- This hollow shaft joins motor, gear input and brake in a robot joint. It turns at up to 2000 rpm; the motor peaks at 12 N m.
- Datum: rear face of the front ball bearing, z = 0, positive toward the brake.
- Front bearing: 40 mm bore, z −7 to 0. Rear bearing: 40 mm bore, z 36.7 to 43.7.
- Gear input: 34 mm bore, free for the shaft from z −26.2 to −12.5.
- Seal lip: on 40 mm, between z −11.2 and −7.2.
- Magnet ring: 62 mm bore, z 6.5 to 34.5, bonded by its maker's instructions.
- Brake hub: 38 mm bore, from z 45.1. At z 51.5 a small bearing, 25 x 37 mm, must stand on the shaft by its outer ring alone.
- A 26 mm tube, turning at another speed, passes through the middle.
- A spring pushes the rotor forward with 257 N; gear thrust reaches 207 N.
- 3,000 a year.

Every neighbour wants its own diameter on one axis, so this is a turned part. I use 42CrMo4, hardened, and grind the seats: a seal lip and press fits would wear or gall soft steel.

- The bore is 27.5 mm, 0.75 mm clear of the tube all round.
- The nose and the tail are 0.06 mm oversize for press fits in gear input and hub.
- The journals are 40.01 mm, a light press for the bearings.
- Shoulders of 43.4 mm stand behind both bearings. The spring's 257 N exceeds the 207 N thrust, so the front shoulder stays seated.
- The drum is 61.94 mm, which leaves 0.03 mm of glue under the magnets. A collar 1 mm long and 1.5 mm high sets their position.
- The tail is smaller than the journals, so the rear bearing slides over it untouched.
- The tail's end is countersunk to 31 mm across. It therefore bears on the small bearing's outer ring and misses the inner one.

CAD program (FreeCAD, mm):

```python
"""Large rotor shaft. z points toward the brake, as in the brief, but the front bearing's rear face lies at z = -1.5 here:
take 1.5 from each z in the brief to get the program's."""

import math
import FreeCAD as App
import Part
from FreeCAD import Vector

BEARING_WIDTH = 7
SEAL_WIDTH = 4
WAVE_GAP = 1
BRAKE_PLATE = 3
BRAKE_POST = 8
BOARD_POST = 3
ENCODER_RING = 2
ENCODER_SETTING = 0.6
ENCODER_CHIP = 0.9
RING_GAP = 0.5

out, flange = 89, 15
tube_d = 26
roller_width, spline_width, cup_drop = 22.5, 14, 23.8
nose, journal = 34, 40
stack, overhang, rotor_bore = 28, 6, 62
floor = 11.5
steady, lift = (25, 37, 7), 3

# Levels of the joint module. Its frame: z along the axis toward the cap, x out of the port.
roller_z = flange - out
cup_z = roller_z + roller_width
spline_z = cup_z + cup_drop
support_z = spline_z + spline_width
front_z = support_z + SEAL_WIDTH + 1.2
floor_z = support_z + floor
stack_z = floor_z + 1.2 + overhang
winding_top = stack_z + stack + overhang
shield_z = winding_top + 2.2
shield_top = shield_z + 3
rear_z = shield_top - 1 - WAVE_GAP - BEARING_WIDTH
hub_z = shield_top - 0.6
plate_z = shield_top + BRAKE_POST + lift
board_z = plate_z + BRAKE_PLATE + BOARD_POST
ring_z = board_z - ENCODER_CHIP - RING_GAP - ENCODER_RING
hub_top = ring_z - ENCODER_SETTING
steady_z = hub_top - 0.2 - steady[2]


def corners(profile):
    """The points of an outline whose corners are (r, z) or (r, z, chamfer)."""
    points = []
    for k, (r, z, *cut) in enumerate(profile):
        for other in (profile[k - 1], profile[(k + 1) % len(profile)]) if cut else ():
            share = cut[0] / math.dist((r, z), other[:2])
            points.append((r + (other[0] - r) * share, z + (other[1] - z) * share))
        if not cut:
            points.append((r, z))
    return points


def make_turned(profile):
    """Revolves a profile of (radius, length along the axis)."""
    points = [Vector(r, 0, z) for r, z in corners(profile)]
    face = Part.Face(Part.makePolygon(points + points[:1]))
    return face.revolve(Vector(0, 0, 0), Vector(0, 0, 1), 360)


def rotor_shaft_profile():
    """Nose 0.06 tight in the wave generator, k6 journals, the magnet ring's bonding seat, tail 0.06 tight in the brake hub.
    The tail's end is countersunk to the steady bearing's pitch circle, so that it bears on the outer ring alone."""
    bore, nose_r, journal_r, tail = tube_d / 2 + 0.75, nose / 2 + 0.03, journal / 2 + 0.005, journal / 2 - 0.97
    z0, z1, drum, step = spline_z, steady_z, rotor_bore / 2 - 0.03, journal / 2 + 1.7
    front, top, relief = front_z + BEARING_WIDTH, stack_z + stack, (steady[0] + steady[1]) / 4 - bore
    return [
        (bore, z0), (nose_r, z0, 0.5), (nose_r, support_z - 0.3, 0.3), (journal_r, support_z - 0.3, 0.4), (journal_r, front, 0.3), (step, front),
        (step, stack_z - 1, 0.3), (drum + 1.5, stack_z - 1), (drum + 1.5, stack_z), (drum, stack_z, 0.3), (drum, top, 0.5), (step, top, 0.5),
        (step, rear_z), (journal_r, rear_z, 0.3), (journal_r, hub_z, 0.3), (tail, hub_z, 0.2), (tail, z1, 0.3), (bore, z1, relief),
    ]


result = make_turned(rotor_shaft_profile())
Part.show(result)
```
